Two of these stand on the lid of an underwater vehicle's aluminium hull, hold the lid down in its middle, and carry the lifting handle above a block of foam; 200 are needed a year, for salt water. From the lid's top, an M8 thread in the hull begins 9.5 mm down, under an 8.3 mm hole, and is 14 mm deep; an O-ring lies in the lid in a groove from 10 to 14.2 mm across and must be covered. The handle, a 3 mm steel strip held by an M5 screw, lies at 72.5 mm with a 1 mm plastic skin just under it, the foam can leave a hole of up to 20 mm, and one post may take the whole 230 N lift.

One turned piece can be bolt, seal and pillar. I use 6061, the hull's own kind of metal, and anodise it.

The M8 stud is 21 mm long: 9.5 mm passes the lid and 11.5 mm enters the hull, short of the thread's end. An 18 mm foot covers the O-ring's groove and clamps metal to metal. The 14 mm shank rises through the foam. With the whole lift on one post, the thread sees 230 / 36.6 = 6 MPa; stiffness and room for the upper thread set the size.

At the top a 9 mm spigot stands 1.1 mm above a shoulder. The 1 mm skin lies on the shoulder and the handle is screwed down on the spigot, so the screw never squeezes plastic that would creep. The M5 thread is 14.5 mm deep, enough for a 16 mm screw through the strip.

Two flats, 12 mm apart, take a spanner, because the post must be tightened before the foam goes on.

The part in OpenSCAD (millimetres):

```openscad
// Float post. Clamps the lid to the hull; the handle is screwed down on its spigot, and the plastic skin lies on its shoulder. z = 0 is the lid's top.

$fn = 96;

PITCH = 0.8;  // M5
HULL_TOP = 119;
LID_BOSS_H = 9.5;
SHELL_SEAT = 1.1;
CORE_Z = HULL_TOP + LID_BOSS_H;
POST_D = 14;
POST_FOOT = 18;
POST_FOOT_H = 3;
POST_STUD = 21;
POST_FLATS = 12;
POST_SPIGOT = 9;
HANDLE_Z = 201;
SIDES = [-1, 1];  // the two flats, along x
eps = 0.01;

// How deep the tap drill's full diameter goes under a thread.
function drill_depth(depth, pitch) = depth + 1.6 * pitch;

// A blind thread from z = 0 down, over its tap drill's hole.
module tapped_hole(d, depth, pitch) {
    core = (d - pitch) / 2;
    floor_z = -drill_depth(depth, pitch);
    rotate_extrude()
        polygon([
            [0, eps], [d / 2, eps], [d / 2, -depth], [core, -depth],
            [core, floor_z], [0, floor_z - core * tan(20)]
        ]);
}

top = HANDLE_Z - CORE_Z;
r = POST_D / 2;

difference() {
    rotate_extrude()
        polygon([
            [0, -POST_STUD], [3.2, -POST_STUD], [4, 0.8 - POST_STUD], [4, 0],
            [POST_FOOT / 2, 0], [POST_FOOT / 2, POST_FOOT_H], [r, POST_FOOT_H],
            [r, top - SHELL_SEAT - 0.5], [r - 0.5, top - SHELL_SEAT],
            [POST_SPIGOT / 2, top - SHELL_SEAT], [POST_SPIGOT / 2, top], [0, top]
        ]);
    for (side = SIDES)
        translate([side * (POST_FLATS / 2 + 2), 0, top - 5])
            cube([4, POST_D, 10], center = true);
    translate([0, 0, top])
        tapped_hole(5, 14.5, PITCH);
}
```
